Vacuum enters a spinning hollow motor shaft from above through a rotary fitting. This part joins the two and carries a thin sensor flag.

Datum: the motor's rear face, in mm upward.

- Shaft: ends at -0.5, threaded M5 for 9, bore 4.2 below. The motor's opening round it is 10 wide.
- Fitting: M5 stud 4.5 long, air bore 2.2.
- Both joints seal on nylon washers, 5 × 7.2 × 0.5.
- Flag: 0.3 sheet, its hole 0.05 clear of this part all round. It must run inside a sensor slot from 5.2 to 11.8 and keep its angle. No clamping force may pass through it.
- The sensor's body comes within 5.7 of the axis.
- Each joint is tightened to 0.8 N m. The fitting must be replaceable without loosening this part, which can be reached from above or through the shaft.
- The air passage may not be narrower than the fitting's.
- 400 a year.

Changing the fitting must not turn this part, and there is little room for a spanner. So the air passage itself is a 2.5 mm hexagon right through. A key tightens the adapter from above, then holds it from below, up the shaft. The hexagon's 5.4 mm² exceeds the fitting's 3.8.

The body is 7.2 mm in diameter, matching the washers, and 8.3 mm high. Its top 0.6 mm has two flats, 6.4 mm across, which key the flag at 7.7 mm, inside the slot. These flats are twice as high as the sheet, so the washer bears on the adapter alone. With nothing clamping it, the flag could turn 1.8° either way in its 0.05 mm of play, so retaining compound fills that gap and holds it.

The lower M5 stud is 7.5 mm long. The upper thread is 5.2 mm deep, enough for the fitting's stud.

I turn it from brass C360, which cuts and broaches easily, then mill the flats and nickel plate it. The thinnest wall, about 0.5 mm, lies between the hexagon's corners and the 3.9 mm thread relief, so the tightening torque must be kept to.

CAD program (CadQuery, mm):

```python
"""Shaft adapter. An M5 extension; its shoulder is z = 0."""

from math import cos, radians, tan
import cadquery as cq

POINT = tan(radians(31))  # height of a 118 degree drill point over its radius
CORE = {2: 1.6, 2.5: 2.05, 3: 2.5, 4: 3.3, 5: 4.2}
ADAPTER_D, ADAPTER_L = 7.2, 8.3
SPIGOT_AF, SPIGOT_H = 6.4, 0.6  # two flats key the flag; they are twice as high as it is thick, so the washer bears on the adapter alone
ADAPTER_STUD, ADAPTER_TAP, ADAPTER_DRILL, ADAPTER_RELIEF, ADAPTER_RELIEF_D = 7.5, 5.2, 6.5, 1.6, 3.9
ADAPTER_KEY = 2.5  # the air passage is a hexagon, which a key reaches from above or up the hollow shaft


def turned(points):
    """A solid of revolution about Z through (radius, z) points."""
    return cq.Workplane("XZ").polyline(points).close().revolve(360, (0, 0, 0), (0, 1, 0))


def tapped(d, thread, depth):
    """A blind tapped hole, down from z = 0."""
    r = CORE[d] / 2
    return turned([(0, 0), (d / 2, 0), (d / 2, -thread), (r, -thread), (r, -depth), (0, -depth - POINT * r)])


def spigot(height):
    """The adapter's top between its two flats, which face along X."""
    flats = cq.Workplane("XY").rect(SPIGOT_AF, 2 * ADAPTER_D).extrude(height)
    return cq.Workplane("XY").circle(ADAPTER_D / 2).extrude(height).intersect(flats)


def key_socket(af, top, depth):
    return cq.Workplane("XY", origin=(0, 0, top)).polygon(6, af / cos(radians(30))).extrude(-depth)


r, seat = ADAPTER_D / 2, ADAPTER_L - SPIGOT_H
adapter = (
    turned([(0, -ADAPTER_STUD), (2, -ADAPTER_STUD), (2.5, 0.5 - ADAPTER_STUD), (2.5, -ADAPTER_RELIEF), (ADAPTER_RELIEF_D / 2, -ADAPTER_RELIEF),
            (ADAPTER_RELIEF_D / 2, 0), (r, 0), (r, seat), (0, seat)])
    .union(spigot(SPIGOT_H).translate((0, 0, seat)))
    .cut(tapped(5, ADAPTER_TAP, ADAPTER_DRILL).translate((0, 0, ADAPTER_L)))
    .cut(key_socket(ADAPTER_KEY, ADAPTER_L, ADAPTER_L + ADAPTER_STUD))
)

result = adapter
```
